Between the two end shields of a servo motor, 125.8 mm apart, a frame must hold the stator, carry off 165 W and stay under 114 mm square. From its front end, the steel stack runs from 26.8 to 102.8 mm, is 100.12 to 100.22 mm in diameter, has a 6 mm wide tab reaching radius 50.9 mm at the bottom, and must resist 20.3 N m with the frame at 112 °C and the stack at 122 °C. The shields have 102.94 mm spigots with O-rings, 7 mm long in front and 5.5 mm behind, and M4 screws at radius 60.2 mm (front: 30 and 60 degrees in each quarter; rear: 30, 150, 240 and 300 degrees), while M8 bolts must pass along the outside, 46 mm across and 46 mm up from the axis at each corner; 8,000 a year.

Heat and a constant section both point to an aluminium extrusion, sawn to length and bored. The outline is 112.8 mm across, with hollow corners whose walls stand 11 mm from the M8 bolts' axes. The lobes between them take the M4 threads, 14 mm deep.

The stack is held by shrinkage. The seat is 100 ± 0.017 mm, so the cold fit is at least 0.103 mm. Heating takes about 0.093 mm of it, since aluminium grows more than steel. The last 0.01 mm still gives about 90 N m, reckoned with the thinnest wall of 3.6 mm at the corners.

The stack enters from the rear and stops on a shoulder 0.8 mm high. A keyway 6.2 mm wide, broached to radius 51.1 mm, takes the tab. Both 103 mm registers lie outside that radius, so the keyway cuts neither O-ring's face.

The part in FreeCAD (millimetres):

```python
"""Frame."""

import FreeCAD as App
import Part
from FreeCAD import Vector
from math import cos, radians, sin, tan

LEAD_IN = 0.5
DRILL_POINT = 0.3  # length of a drill's point over its diameter
PITCH = {2.5: 0.45, 3: 0.5, 3.5: 0.6, 4: 0.7, 8: 1.25}
FLANGE_T = 12.2
TIE_R = 60.2
TIE_D = 4
TIE_THREAD = 14
FRONT_TIES = [quarter + a for quarter in range(0, 360, 90) for a in (30, 60)]
REAR_TIES = [30, 150, 240, 300]
REGISTER = 103
FRONT_SPIGOT_L = 7
FRAME_END_Z = 138
FRAME_L = FRAME_END_Z - FLANGE_T
FRAME_HALF, LOBE_HALF, HOLLOW_R, TOP_EDGE_R, SIDE_EDGE_R = 56.4, 35, 10, 3, 1.5
FLUTE_FROM, FLUTE_AT, FLUTE_TO, FLUTE_DEPTH = 12.5, 19.5, 25, 2
SHOULDER_BORE = 98.4
STACK_Z = 39
STACK_L = 76
STATOR_D = 100
TAB_R, TAB_W, TAB_PLAY, TAB_ANGLE = 50.9, 6, 0.2, 270


def polar(r, angle, z=0):
    return Vector(r * cos(radians(angle)), r * sin(radians(angle)), z)


def half_section(*points):
    """A face of (radius, z) points, to be revolved about z."""
    corners = [Vector(r, 0, z) for r, z in points]
    return Part.Face(Part.makePolygon(corners + corners[:1]))


def rounded(corners):
    """An outline through (x, y, corner radius) points."""
    points = [Vector(x, y, 0) for x, y, r in corners]
    edges, ends = [], []
    for i, (x, y, r) in enumerate(corners):
        p = points[i]
        if not r:
            ends.append((p, None, p))
            continue
        back = (points[i - 1] - p).normalize()
        ahead = (points[(i + 1) % len(points)] - p).normalize()
        half = back.getAngle(ahead) / 2
        inward = (back + ahead).normalize()
        setback = r / tan(half)
        ends.append((p + back * setback, p + inward * (r / sin(half) - r), p + ahead * setback))
    for i, (start, middle, end) in enumerate(ends):
        if middle is not None:
            edges.append(Part.Arc(start, middle, end).toShape())
        edges.append(Part.LineSegment(end, ends[(i + 1) % len(ends)][0]).toShape())
    return Part.Face(Part.Wire(edges))


def both_sides(right):
    return right + [(-x, y, r) for x, y, r in reversed(right)]


def tap_drill(d):
    return round(d - PITCH[d] + 0.001, 2 if d < 3 else 1)


def drilled_depth(d, thread):
    return thread + (3 if d > 3 else 2) * PITCH[d]


def tapped_hole(d, thread):
    """A blind tapped hole from z = 0 toward -z."""
    r, depth = tap_drill(d) / 2, drilled_depth(d, thread)
    section = half_section((0, 0), (d / 2, 0), (d / 2, -thread), (r, -thread), (r, -depth), (0, -depth - 2 * r * DRILL_POINT))
    return section.revolve(Vector(0, 0, 0), Vector(0, 0, 1), 360)


def frame_outline(flutes=True, top_half=LOBE_HALF, top_edge=TOP_EDGE_R):
    flute = [(FRAME_HALF, FLUTE_FROM, 0), (FRAME_HALF - FLUTE_DEPTH, FLUTE_AT, 1), (FRAME_HALF, FLUTE_TO, 0)] if flutes else []
    side = flute + [(FRAME_HALF, LOBE_HALF, SIDE_EDGE_R)]
    upper = side + [(top_half, LOBE_HALF, HOLLOW_R), (top_half, FRAME_HALF, top_edge)]
    lower = side + [(LOBE_HALF, LOBE_HALF, HOLLOW_R), (LOBE_HALF, FRAME_HALF, TOP_EDGE_R)]  # flat underside
    return rounded(both_sides([(x, -y, r) for x, y, r in reversed(lower)] + upper))


def frame_bore():
    """Front register, shoulder, stator seat and rear register"""
    register, shoulder = REGISTER / 2, STACK_Z - FLANGE_T
    seat_end = shoulder + STACK_L + 1
    return [(register + LEAD_IN, 0), (register, 1.2), (register, FRONT_SPIGOT_L + 1), (SHOULDER_BORE / 2, FRONT_SPIGOT_L + 9), (SHOULDER_BORE / 2, shoulder),
            (STATOR_D / 2, shoulder), (STATOR_D / 2, seat_end), (register, seat_end + 3), (register, FRAME_L - 1.2), (register + LEAD_IN, FRAME_L)]


thread = tapped_hole(TIE_D, TIE_THREAD)
frame = frame_outline().extrude(Vector(0, 0, FRAME_L))
bore = half_section((0, 0), *frame_bore(), (0, FRAME_L)).revolve(Vector(0, 0, 0), Vector(0, 0, 1), 360)
frame = frame.cut(bore)
# The stator's keyway is broached from the finished bore. The registers lie outside it, so it passes neither O-ring
keyway = Part.makeBox(TAB_R + TAB_PLAY, TAB_W + TAB_PLAY, FRAME_L, Vector(0, -(TAB_W + TAB_PLAY) / 2, 0))
frame = frame.cut(keyway.rotated(Vector(0, 0, 0), Vector(0, 0, 1), TAB_ANGLE))
front_thread = thread.rotated(Vector(0, 0, 0), Vector(1, 0, 0), 180)
ties = [front_thread.translated(polar(TIE_R, a)) for a in FRONT_TIES] + [thread.translated(polar(TIE_R, a, FRAME_L)) for a in REAR_TIES]
frame = frame.cut(ties)

result = frame
Part.show(result)
```
